The counterweight of a car lift needs 2.15 t of ballast in its frame. The space inside is 1,840 mm long between the side plates, 200 mm deep and 860 mm high. Two upright M20 rods hold the ballast down, 650 mm to each side of the middle, and their nuts need 30 mm above it. The ballast goes in from the open face, layer by layer, before the rods, with a hand hoist good for 180 kg. It must not shift when the lift stops hard. The frame hangs outdoors under a roof. Fifteen layers make one load, so 600 are needed a year.

Concrete would be cheap, but the whole space holds only 0.32 m³, or about 0.76 t of it. Steel needs 0.27 m³ and fits.

Each layer is a length of S235 flat bar, 200 x 50, sawn to 1,830 mm. It weighs 0.2 x 0.05 x 1.83 x 7,850 = 144 kg less the holes, within the hoist's limit, and fifteen give 2.15 t. The bar's width is the frame's depth, so no face needs cutting. The length leaves 5 mm at each end for sliding in.

The stack is 750 mm high. The 110 mm left above it lets the last bar in over the others and takes the nuts. Two 22 mm holes, 1,300 apart, pass the M20 rods, which clamp the stack so that it can't shift. Paint is the only finish.

CAD program (build123d, mm):

```python
"""Filler: one bar of the ballast. It stands on end here, with the origin in the middle of its lower end; in the frame it lies flat, and z runs along the frame's length."""

from build123d import *

FILLER = (200, 50, 1830)
CW_ROD_Y = 650
CLEAR = {3: 3.2, 6: 6.6, 8: 9, 12: 13.5, 14: 16, 16: 17.5, 20: 22, 24: 26}
ACROSS = {"X": Plane.YZ, "Y": Plane.ZX, "Z": Plane.XY}
CUT = Mode.SUBTRACT
FROM_ZERO = (Align.CENTER, Align.CENTER, Align.MIN)


def boss(axis, d, span, *centres, mode=Mode.ADD):
    """Cylinders along an axis over a span; a centre gives the two other coordinates."""
    k = "XYZ".index(axis)
    with Locations(*[Pos(*c[:k], min(span), *c[k:]) * ACROSS[axis].location for c in centres or [(0, 0)]]):
        Cylinder(d / 2, abs(span[1] - span[0]), align=FROM_ZERO, mode=mode)


def holes(axis, d, span, *centres):
    boss(axis, d, span, *centres, mode=CUT)


def flat_bar(wide, thick, length, *drilled):
    """An upright flat, wide along x."""
    with BuildPart() as p:
        with BuildSketch():
            Rectangle(wide, thick)
        extrude(amount=length)
        for words in drilled:
            holes(*words)
    return p.part


result = flat_bar(*FILLER, ('Y', CLEAR[20], (-FILLER[1], FILLER[1]), *[(0, FILLER[2] / 2 + s * CW_ROD_Y) for s in (-1, 1)]))
```
